This ring sits behind the index plate of a collet indexer and stops the plate's masking screws from being wound right out. It turns with the plate, and its rim should give the hand a hold. Distances run rearward from the plate's rear face.

- Plate: 100 mm across; it may be tapped outside the masking screws.
- Masking screws: 24, M8, evenly on a 76 mm circle. They must stop when they stand 4.5 out.
- A 4 mm hexagon key, 4.6 over its corners, must reach every screw past the ring.
- Each opened screw is nipped against the ring with about 0.5 N m, or 300 N; all 24 may be open.
- For service the ring must come free and slide back over a 66 mm sleeve.
- Room: 12 mm behind the plate, no wider than the plate.
- Oil and coolant; 1,000 a year.

The screws' outer edges reach a diameter of 84 mm, the key's corners only 80.6. A lip with an 81 mm bore therefore covers 1.5 mm of each screw and still lets the key in. In front of the lip the bore is 84.6 mm for the first 4.5 mm, so the screws rise freely and then stop.

The ring is 10 mm thick and 100 mm across, with its rim left as a plain cylinder for a knurl. The bore passes the 66 mm sleeve easily.

Six M3 screws on a 91.4 mm circle hold it, set midway between masking screws where the plate has metal. With all 24 open the load is 24 × 300 / 6 = 1.2 kN each, or 240 MPa in the thread. Their heads are sunk 3.3 mm, which leaves nothing to catch a finger.

It is turned from C45, knurled, drilled and blackened. The knurl is cut, not rolled, as rolling would raise the rim past the plate's 100 mm.

CAD program (OpenSCAD, mm):

```openscad
// Knurled ring. Stations run rearward along z, and the plate's rear face lies at z = 74 (PLATE_REAR), not at 0.

$fn = 192;

BEARING_L = 55;
END_PLAY = 0.01;
PLATE_D = 100;
PLATE_FRONT = BEARING_L + END_PLAY / 2;
PLATE_REAR = 74;
MASK_L = 18;
MASK_LIFT = 5.5;
RING_REAR = 84;
RING_LIP_D = 81;
RING_RELIEF_D = 84.6;
RING_SCREW_R = 45.7;
RING_SCREW_SUNK = 3.3;
RING_LIP = PLATE_FRONT + MASK_L + MASK_LIFT;
RING_SCREWS = 6;
RING_SCREW_START = 7.5;
eps = 0.01;

// The half section of a turned piece, from [diameter, station] corners.
module section(corners) {
    polygon([for (c = corners) [c[0] / 2, c[1]]]);
}

module ring_section(outer, inner, front, rear, bevel) {
    section([
        [inner, front],
        [outer - 2 * bevel, front],
        [outer, front + bevel],
        [outer, rear - bevel],
        [outer - 2 * bevel, rear],
        [inner, rear]
    ]);
}

// A through hole with its counterbore, down from z = 0.
module counterbore_hole(d, bore_d, sunk, depth) {
    translate([0, 0, -depth - eps])
        cylinder(h = depth + 2 * eps, d = d);
    translate([0, 0, -sunk])
        cylinder(h = sunk + eps, d = bore_d);
}

difference() {
    rotate_extrude()
        ring_section(PLATE_D, RING_LIP_D, PLATE_REAR, RING_REAR, 0.5);

    cylinder(h = RING_LIP, d = RING_RELIEF_D);

    for (i = [0 : RING_SCREWS - 1])
        rotate([0, 0, RING_SCREW_START + i * 360 / RING_SCREWS])
            translate([RING_SCREW_R, 0, RING_REAR])
                counterbore_hole(3.4, 6, RING_SCREW_SUNK, RING_REAR - PLATE_REAR);
}
```
